Coolant leaves and re-enters a chiller's tank through its floor. One fitting serves for both places, so we need 1,200 a year.

Datum: the underside of the tank floor, which is 304 stainless, 1.5 mm thick, and will be cut to suit the fitting. Going down from there:
- 13 mm of foam;
- a steel shelf 1.5 mm thick, with a 20 mm hole round the fitting;
- free space, where a silicone hose of 10 mm bore and 14 mm outside is pushed on and held by a 7 mm wide clip.

The passage must be at least 8 mm all the way, for up to 8 L/min. The coolant is water-glycol or ethanol at −40 to 35 °C. The fitting stays in the tank for life and must not leak or rust. Nothing may stand up inside the tank.

A permanent, leak-free joint to a 304 floor means welding, so the stub is 304 as well. It is round throughout and is turned, drilled and parted off in one set-up.

Its top is a 10 mm spigot, 1.5 mm long, which fills the floor's thickness and ends flush inside. The 12 mm body forms a shoulder that squares the stub against the underside for welding.

The body runs 18.5 mm down, through foam and shelf, and ends 4 mm below the shelf. The whole hose tail is therefore in the open, where the clip can be closed.

The tail is 20 mm long and 10 mm across, with three barbs of 11.2 mm that stretch the hose by 12%. The bore is 8 mm, which leaves a 1 mm wall in both tail and spigot. The stub is passivated once the tank is welded.

The part in CadQuery (millimetres):

```python
"""Tank stub, drawn upside down: z = 0 is the floor's inner face, z = PLATE its underside, and the hose tail points to +z."""

import cadquery as cq

PLATE = 1.5
STUB_D = 12
STUB_L = 40
WELD_STEP = 2
HOSE_BORE = 10
TAIL = 20
WATERWAY = 8


def barbs(d, root, length=TAIL):
    """A hose tail's profile from its tip to its root."""
    r, tip = d / 2, root + length
    teeth = [p for k in range(3) for p in ((r * 1.12, tip - (5 * k + 3.5)), (r, tip - (5 * k + 5)))]
    return [(r - 0.3, tip), *teeth, (r, root)]


TANK_STUB = [*barbs(HOSE_BORE, STUB_L - TAIL), (STUB_D / 2, STUB_L - TAIL), (STUB_D / 2, 0)]

blank = (
    cq.Workplane("XZ")
    .polyline([(WATERWAY / 2, STUB_L), *TANK_STUB, (WATERWAY / 2, 0)])
    .close()
    .revolve(360, (0, 0, 0), (0, 1, 0))
)

ring = (
    cq.Workplane("XY")
    .circle((STUB_D + 1) / 2)
    .circle((STUB_D - WELD_STEP) / 2)
    .extrude(PLATE)
)

result = blank.cut(ring)
```
